A spray traverse hangs between two frame members. This plate joins each end of its beam to a pad on the frame. The datum is the pad's centre, x across and z up.

- Pad: 170 × 120 mm, four M12 threads at x ±55, z ±30, and an 8 mm dowel at the centre that fixes the position.
- Beam: two upright steel cheeks, 10 mm thick, with inner faces at x ±75, end against the plate. They reach from about z −255 up to z −109 at one end of the beam and −73 at the other. The beam's underside is at −265.
- At one end, two M8 belt-tension screws pass at x ±55, z −182.75, and pull with up to 4 kN together.
- The carriage pushes along the beam with up to 1,980 N.
- Two beams a machine; 120 plates a year.

The push along the beam bends the plate in its thin direction, between the lower bolts and the top of the shorter cheeks, a lever of 79 mm. The plate is 170 mm wide and 10 mm thick, and the two bolt holes leave 143 mm of that width. If one end took all of the push, 1,980 × 79 / 2,383 gives 66 MPa there. S235 is ample and welds well to the cheeks.

The plate is laser cut, 170 × 320 mm. It covers both cheeks across its width, and runs from 55 mm above the datum down to the beam's underside.

The bolt holes are 13.5 mm, so the M12 bolts only clamp, and the reamed 8 mm hole sets the position. Two 9 mm holes pass the tension screws, close to the cheeks, which take their pull. Only one end of a beam uses them, but with the holes in every plate there is a single part to cut and stock.

The model, in OpenSCAD:

```openscad
// Beam end plate, drawn lying flat.
//
// The origin is the pad's centre. Y here is the machine's z, up, and the face on z = 0 is the one toward the pad.

$fn = 96;

BEAM_TUBE = [100, 150, 4];
CLEAR = [[3, 3.4], [4, 4.5], [5, 5.5], [6, 6.6], [8, 9], [10, 11], [12, 13.5]];
BEAM_BOTTOM = 1660;
BEAM_TOP = BEAM_BOTTOM + BEAM_TUBE[0];
BEAM_HALF = BEAM_TUBE[1] / 2;
PLATE_T = 10;
OUTER_HALF = BEAM_HALF + PLATE_T;
PAD_Z = 1925;
PAD_BOLTS = [110, 60];
DOWEL_D = 8;
SEAT_T = 10;
GUIDE_H = 40;
CARRIAGE_Z = BEAM_TOP + SEAT_T + GUIDE_H;
BELT_T = 2.5;
PULLEY_D = 100.5;
SPACER_T = 15;
PULLEY_Z = CARRIAGE_Z - SPACER_T - BELT_T - PULLEY_D / 2;
TAKE_UP_X = 55;
BOTH = [-1, 1];
eps = 0.01;

// The four corners of a centred rectangle.
function corners(a, b) = [for (i = BOTH, j = BOTH) [i * a / 2, j * b / 2]];

module holes(d, depth, points) {
    for (p = points)
        translate([p[0], p[1], -eps])
            cylinder(d = d, h = depth + 2 * eps);
}

// A rectangle with round corners.
module oblong(w, h, radius) {
    offset(r = radius)
        square([w - 2 * radius, h - 2 * radius], center = true);
}

height = PAD_Z + 55 - BEAM_BOTTOM;

difference() {
    linear_extrude(PLATE_T)
        translate([0, 55 - height / 2])
            oblong(2 * OUTER_HALF, height, 3);
    holes(lookup(12, CLEAR), PLATE_T, corners(PAD_BOLTS[0], PAD_BOLTS[1]));
    holes(DOWEL_D, PLATE_T, [[0, 0]]);
    holes(lookup(8, CLEAR), PLATE_T, [for (s = BOTH) [s * TAKE_UP_X, PULLEY_Z - PAD_Z]]);
}
```
